An outdoor robot carries a gas sensor and a radio antenna in a box on each side, between its wheels. The surroundings are alike on both sides and, but for the fenders' widths, symmetrical fore and aft. Number: 200 a year.

Datum: x outward from the centreline, y from mid-axles, z from the ground, in mm.

- Body side at x 165 closes the box's back. Tapping screws of 4.2 come from inside at y ±84, z 325 and 365, entering 12 deep. Cables enter at y 0, z 362.
- Gas sensor, 40 × 50 × 30 high, at x 212 on a separate floor that is bonded in at z 290.
- Puck antenna, 48 across, glued on top at x 250, z 412.5, under a separate cap; its lead needs a 16 hole.
- Fenders end at y ±148.3, the front one 60 wide and the rear one 96, with a top that falls from z 412.5 outward.
- The deck's drip edge hangs over the box's top as far as x 176, and down to z 412.9.
- Tyres: radius 175 about y ±260, z 175.
- Width limit: x 325.
- Sun, rain, knocks.

Since the screws, the cable entry and the fenders' ends lie symmetrically, one box turned round fits both sides. That puts 200 pieces a year through a single mould, enough to justify it. ASA keeps its strength in sunlight and is painted.

The box is drawn toward the body, with a slide above and one below. Its flanks narrow from 78 mm each side of the middle at the body to 58 mm at the face, so they release easily. Walls are about 3 mm, and 3.5 mm in the sloping roof, but the flat tier's roof grows from 2.4 mm at the body to 3.8 mm at the face, with the draft of its underside. Coves of 1.5 mm inside guard against cracking. The outer corners stay crisp and therefore thicker, and the coves add to that, so sink marks there need watching.

The outer tier's top slopes down to z 379 and sheds rain. A flat tier, set in 4 mm, carries the antenna. A waist at z 385, above the tyres, reaches out to both fenders and continues the front one's line. The rear one stands 36 mm further out.

The four screw bosses stand outside the flanks, joined to them by short webs. The room inside stays free for the sensor, and no screw opens into it.

CAD program (build123d, mm):

```python
"""Side box. Moulded toward the tub, with a slide above and one below."""

import math
from build123d import *

PILOT = {2.9: 2.3, 4.2: 3.3, 4.8: 3.8}  # holes for tapping screws
MOULD_DRAFT = 1
PIN_DRAFT = 0.6
WALL = 3  # plastic covers
COVE = WALL / 2
MOULDED_BOSS_D = 8.4
BOSS_H = 16
TUB_X = 165
DECK_Z, DECK_X, DECK_DRIP = 425, 166, 10
CABLE_HOLE = 16
FENDER_X = 261
FENDER_TOP = 412.5
FENDER_EDGE = 405
WAIST_X, WAIST_Y, WAIST_Z = 225, 148, 385
BOX_Z = 290
BOX_STEP_Z = 379
BOX_X, BOX_HALF, BOX_ROOT, BOX_CORNER, BOX_STEP = 310, 58, 78, 7, 4
BOX_SCREWS = [(y, z) for y in (-84, 84) for z in (325, 365)]
RADIO_X = 250


def outline(points, plane=Plane.XY):
    with BuildSketch(plane) as sketch:
        with BuildLine():
            Polyline(*[p[:2] for p in points], close=True)
        make_face()
        for x, y, radius in (p for p in points if len(p) == 3):
            fillet(sketch.vertices().sort_by_distance((x, y, 0))[0], radius)
    return sketch.sketch


def circles(points, d, plane=Plane.XY):
    with BuildSketch(plane) as sketch:
        with Locations(*points):
            Circle(d / 2)
    return sketch.sketch


def oblong(size, radius=0, plane=Plane.XY, at=((0, 0),)):
    with BuildSketch(plane) as sketch:
        with Locations(*at):
            RectangleRounded(*size, radius) if radius else Rectangle(*size)
    return sketch.sketch


def at_x(x):
    return Plane.YZ.offset(x)


def at_z(z):
    return Plane.XY.offset(z)


def inside_corners(part):
    """The edges in which two faces meet in a notch."""
    faces = [(face, set(face.edges())) for face in part.faces()]

    def notched(edge):
        normals = [face.normal_at(edge @ 0.5) for face, edges in faces if edge in edges]
        return len(normals) == 2 and normals[0].get_angle(normals[1]) > 20 and part.is_inside(edge @ 0.5 + (normals[0] - normals[1]).normalized() * 0.05)

    return part.edges().filter_by(notched)


def edges_beyond(shapes, x=-math.inf, z=-math.inf):
    """The edges past two levels; of a room, all but those on its open sides."""
    return shapes.edges().filter_by(lambda edge: edge.center().X > x + 0.1 and edge.center().Z > z + 0.1)


CUT, KEEP = Mode.SUBTRACT, Mode.INTERSECT
UP = Vector(0, 0, 1)


def pilots(points, plane, d=4.2, depth=BOSS_H - 1, taper=0):
    with BuildPart() as holes:
        extrude(circles(points, PILOT[d] + depth * math.tan(math.radians(taper)), plane), depth, taper=taper)
    return holes.part


SHOULDER_X = DECK_X + DECK_DRIP + 1


def shoulder_z(x):
    return FENDER_TOP + (FENDER_EDGE - FENDER_TOP) * (x - SHOULDER_X) / (FENDER_X - SHOULDER_X)


LEAN = math.tan(math.radians(MOULD_DRAFT))


def box_plan(z, sunk=0, root=TUB_X):
    """The side box seen from above."""
    x, half = BOX_X - sunk, BOX_HALF - sunk
    flare = (BOX_ROOT - BOX_HALF) / (BOX_X - BOX_CORNER - TUB_X)
    side = [(root, sunk - BOX_ROOT + flare * (root - TUB_X)), (x - BOX_CORNER, -half), (x, BOX_CORNER - half)]
    return outline([*side, *[(u, -v) for u, v in reversed(side)]], at_z(z))


def box_tier(step, sunk, top, fall):
    """Its top falls by so much for each millimetre outward."""
    with BuildPart() as tier:
        extrude(box_plan(BOX_Z, step + sunk), top - BOX_Z, dir=UP)
        if fall:
            split(bisect_by=Plane((TUB_X, 0, top), z_dir=(fall, 0, 1)), keep=Keep.BOTTOM)
        if sunk:
            fillet(edges_beyond(tier, TUB_X, BOX_Z), COVE)
    return tier.part


def box_body(sunk=0):
    """Two tiers, and the waist that meets the fenders; sunk, it is the room inside, open below and to the tub."""
    out, low, top, end = WAIST_X - sunk, WAIST_Z + sunk, FENDER_TOP - sunk, WAIST_Y - sunk
    lean = (out - TUB_X) * LEAN
    section = [(TUB_X, low - lean), (out, low), (out, shoulder_z(out) - sunk), (SHOULDER_X, top), (TUB_X, top + sunk / 10)]
    with BuildPart() as body:
        extrude(outline(section, Plane.XZ), WAIST_Y, both=True)
        extrude(outline([(TUB_X, -end), (out, lean - end), (out, end - lean), (TUB_X, end)]), DECK_Z, dir=UP, mode=KEEP)
        if sunk:
            fillet(edges_beyond(body, TUB_X), COVE)
        add(box_tier(0, sunk, FENDER_TOP - 1.2 * sunk, (FENDER_TOP - BOX_STEP_Z) / (BOX_X - TUB_X)))
        add(box_tier(BOX_STEP, sunk, FENDER_TOP - 0.8 * sunk, math.tan(math.radians(PIN_DRAFT)) if sunk else 0))
        if not sunk:  # the waist's top runs out flush with the upper tier, and leaves no room for a cove
            fillet(inside_corners(body.part).filter_by_position(Axis.Z, BOX_Z, FENDER_EDGE), COVE)
    return body.part


with BuildPart() as box:
    add(box_body())
    for y, z in BOX_SCREWS:
        extrude(circles([(y, z)], MOULDED_BOSS_D, at_x(TUB_X)), BOSS_H + 1, taper=MOULD_DRAFT)
        extrude(oblong((9, 2.4), 0, at_x(TUB_X), [(y - math.copysign(6.5, y), z)]), BOSS_H - 2, taper=MOULD_DRAFT)
    add(box_body(WALL), mode=CUT)
    add(pilots(BOX_SCREWS, at_x(TUB_X), taper=PIN_DRAFT), mode=CUT)
    extrude(circles([(RADIO_X, 0)], CABLE_HOLE, at_z(FENDER_TOP)), -2 * WALL, taper=MOULD_DRAFT, mode=CUT)

result = box.part
```
